Design the closure for a brittle, clear 12 x 75 mm culture tube: pushed down it must be liquid-tight over 4 mL of water-based sample from -20 to 37 °C, and 3 mm higher it must rest loosely, let air pass and stay on when the tube is lifted by it. From the rim down, the tube has a 30-degree lead-in 0.5 mm wide, a 10.1 mm bore narrowing by 0.5 degrees a side, and an outer lip 12.4 mm across and 2.5 mm high with 0.2 mm rounded edges, over a 12.1 mm body; a volume mark 13.5 mm down must stay visible when closed, and neighbouring tubes stand at a 19 mm pitch. A gloved thumb closes and opens it with at most 40 N, a 10 N knock mustn't close it, and 20 million are needed a year, sterilised by irradiation.

The tube can't flex, so the cap must. Low-density polyethylene is soft enough for that and stays tough in the freezer. Injection moulding forms the whole cap in one shot, and its inner bumps strip off the core.

A ring plug with a free lower end carries a 10.3 mm bead, 0.25 mm tight in the bore, which seals before the top ring lands on the rim.

Six catches on a 12.1 mm circle have 60-degree lower flanks that stand on the lip, and 12-degree upper ramps that let the closed cap come off. Six pads on 12.22 mm, lower down, snap under the lip and keep the loose cap on. Air passes between them all.

The skirt is 0.8 mm thick and bends between the pads. At 14 mm high, with a 1 mm top ring, the cap ends 13 mm below the rim and leaves the mark in view at eye level. A 16.4 mm flange gives the thumb a ledge and clears its neighbours. The closing force needs testing.

The part in build123d (millimetres):

```python
"""Cap; z runs up from the underside of the flange. The tube's rim lies at z = 13 when closed, and at z = 10 when loose."""

from math import radians, tan
from build123d import *

BORE_D = 10.1  # at the mouth: the sealing face
LIP_D = 12.4
LIP_EDGE = 0.2
LEAD_IN = 0.5  # width of the chamfers in the mouth and the skirt
LEAD_DEPTH = LEAD_IN / tan(radians(30))
CAP_HEIGHT = 14
CAP_D, CAP_EDGE = 14.5, 0.7  # at the top
CAP_WALL = 0.8
CEILING = CAP_HEIGHT - 1  # underside of the top ring
CAP_DRAFT = tan(radians(0.6))
FLANGE_D, FLANGE_HEIGHT = 16.4, 0.6
COLLAR_D, COLLAR_HEIGHT = 15.9, 1
BLEND = 0.2
RIBS, RIB_CIRCLE, RIB_TOP = 6, 14, 12.8
RIB_FOOT_R, RIB_TOP_R, RIB_END = 0.65, 0.5, 0.4
PAD_Z, PAD_LENGTH, PAD_R = 5.2, 8, 0.55  # a spindle, more than half sunk in the skirt
PAD_CREST_D = LIP_D - 0.18  # slides over the lip and keeps the loose cap on
GROOVE_D, GROOVE_EDGE = 8.5, 0.5
GROOVE_DEPTH, GROOVE_DRAFT = 1.2, tan(radians(5))
BUTTON_D = 4.6
DISH_D, DISH_DEPTH = 3.2, 0.25
PIP_D, PIP_FOOT_D = 1.2, 1.5  # the gate
PLUG_D, PLUG_LENGTH = BORE_D - 0.1, 3.3
BEAD_D, BEAD_HEIGHT = BORE_D + 0.2, 1.2  # the seal, at the plug's end: 0.25 tight where it sits
CATCH_ARC = 12  # a catch above each pad stands on the lip to vent, and locks under it when sealed
CATCH_D, CATCH_EDGE = LIP_D - 0.3, 0.1  # over the crests, and their radius
CATCH_STOP, CATCH_RAMP = 60, 12  # lower and upper flank, in degrees from the axis
SEAL_STROKE = 3  # down from where the catches stand on the lip, until the top ring lands on the rim


def skirt_r(z):
    return CAP_D / 2 + (CAP_HEIGHT - z) * CAP_DRAFT


floor_z, plug_z = CAP_HEIGHT - GROOVE_DEPTH, CEILING - PLUG_LENGTH
button_r, groove_r = BUTTON_D / 2 + GROOVE_DEPTH * GROOVE_DRAFT, GROOVE_D / 2 - GROOVE_DEPTH * GROOVE_DRAFT
# The catch's crest lies where its lower flank touches the lip's rounded edge
crest_r = CATCH_D / 2 + CATCH_EDGE
touch_z = CEILING - SEAL_STROKE - LIP_EDGE + (LIP_EDGE + CATCH_EDGE) * tan(radians(CATCH_STOP / 2))
crest_z = touch_z + (LIP_D - CATCH_D) / 2 / tan(radians(CATCH_STOP))
root_r = skirt_r(crest_z) - CAP_WALL + BLEND

with BuildPart() as rib:
    Cone(RIB_FOOT_R, RIB_TOP_R, RIB_TOP - FLANGE_HEIGHT, align=(Align.CENTER, Align.CENTER, Align.MIN))
    fillet(rib.edges().sort_by(Axis.Z)[-1], RIB_END)

with BuildPart() as pad:
    with BuildSketch(Plane.XZ):
        with BuildLine():
            side = ThreePointArc((0, -PAD_LENGTH / 2), (PAD_R, 0), (0, PAD_LENGTH / 2))
            Line(side @ 0, side @ 1)
        make_face()
    revolve(axis=Axis.Z)

with BuildPart() as catch:
    with BuildSketch(Plane.XZ.rotated((0, 0, -CATCH_ARC / 2))):
        with BuildLine():
            crest = CenterArc((crest_r, crest_z), CATCH_EDGE, 180 - CATCH_RAMP, CATCH_RAMP + CATCH_STOP)
            ramp = PolarLine(crest @ 0, root_r - (crest @ 0).X, 90 - CATCH_RAMP, length_mode=LengthMode.HORIZONTAL)
            stop = PolarLine(crest @ 1, root_r - (crest @ 1).X, CATCH_STOP - 90, length_mode=LengthMode.HORIZONTAL)
            Line(ramp @ 1, stop @ 1)
        make_face()
    revolve(axis=Axis.Z, revolution_arc=CATCH_ARC)

with BuildPart() as cap:
    # Skirt with its two-tier flange
    with BuildSketch(Plane.XZ) as outside:
        Polygon(
            (0, 0),
            (FLANGE_D / 2, 0),
            (FLANGE_D / 2 - FLANGE_HEIGHT * CAP_DRAFT, FLANGE_HEIGHT),
            (COLLAR_D / 2, FLANGE_HEIGHT),
            (COLLAR_D / 2 - (COLLAR_HEIGHT - FLANGE_HEIGHT) * CAP_DRAFT, COLLAR_HEIGHT),
            (skirt_r(COLLAR_HEIGHT), COLLAR_HEIGHT),
            (CAP_D / 2, CAP_HEIGHT),
            (0, CAP_HEIGHT),
            align=None,
        )
        flange, collar = outside.vertices().group_by(Axis.Y)[1:3]
        fillet([flange.sort_by(Axis.X)[-1], *collar], BLEND)
        fillet(outside.vertices().sort_by_distance((CAP_D / 2, CAP_HEIGHT))[0], CAP_EDGE)
    revolve(axis=Axis.Z)

    # Grip ribs
    with Locations((0, 0, FLANGE_HEIGHT)), PolarLocations(RIB_CIRCLE / 2, RIBS, start_angle=180 / RIBS):
        add(rib.part)

    with BuildSketch(Plane.XZ) as hollow:
        with BuildLine():
            bead = ThreePointArc((PLUG_D / 2, plug_z), (BEAD_D / 2, plug_z + BEAD_HEIGHT / 2), (PLUG_D / 2, plug_z + BEAD_HEIGHT))
            Polyline(
                bead @ 0,
                (PLUG_D / 2 - CAP_WALL, plug_z),
                (groove_r, floor_z - CAP_WALL),
                (button_r - CAP_WALL, floor_z - CAP_WALL),
                (BUTTON_D / 2 - CAP_WALL, CAP_HEIGHT - DISH_DEPTH - CAP_WALL),
                (0, CAP_HEIGHT - DISH_DEPTH - CAP_WALL),
                (0, 0),
                (skirt_r(LEAD_DEPTH) - CAP_WALL + LEAD_IN, 0),
                (skirt_r(LEAD_DEPTH) - CAP_WALL, LEAD_DEPTH),
                (skirt_r(CEILING) - CAP_WALL, CEILING),
                (PLUG_D / 2, CEILING),
                bead @ 1,
            )
        make_face()
        fillet([v for v in hollow.vertices() if 0 < v.X < button_r], GROOVE_EDGE)
        fillet([v for v in hollow.vertices() if v.X > button_r and v.Y > LEAD_DEPTH], BLEND)
    revolve(axis=Axis.Z, mode=Mode.SUBTRACT)

    # Groove round the button
    with BuildSketch(Plane.XZ) as groove:
        Polygon((button_r, floor_z), (groove_r, floor_z), (GROOVE_D / 2, CAP_HEIGHT), (BUTTON_D / 2, CAP_HEIGHT), align=None)
        fillet(groove.vertices().group_by(Axis.Y)[0], GROOVE_EDGE)
    revolve(axis=Axis.Z, mode=Mode.SUBTRACT)
    fillet(cap.edges().group_by(Axis.Z)[-1].sort_by(SortBy.RADIUS)[:2], GROOVE_EDGE)

    # Dish in the button, round the gate's pip
    with BuildSketch(Plane.XZ):
        Polygon((PIP_D / 2, CAP_HEIGHT), (PIP_FOOT_D / 2, CAP_HEIGHT - DISH_DEPTH), (DISH_D / 2, CAP_HEIGHT), align=None)
    revolve(axis=Axis.Z, mode=Mode.SUBTRACT)

    # Pads between the ribs; gas passes between them
    with Locations((0, 0, PAD_Z)), PolarLocations(PAD_CREST_D / 2 + PAD_R, RIBS):
        add(pad.part)

    # Catches: a steep flank stops the loose cap, and a long ramp holds the sealed one
    with PolarLocations(0, RIBS):
        add(catch.part)

result = cap.part
```
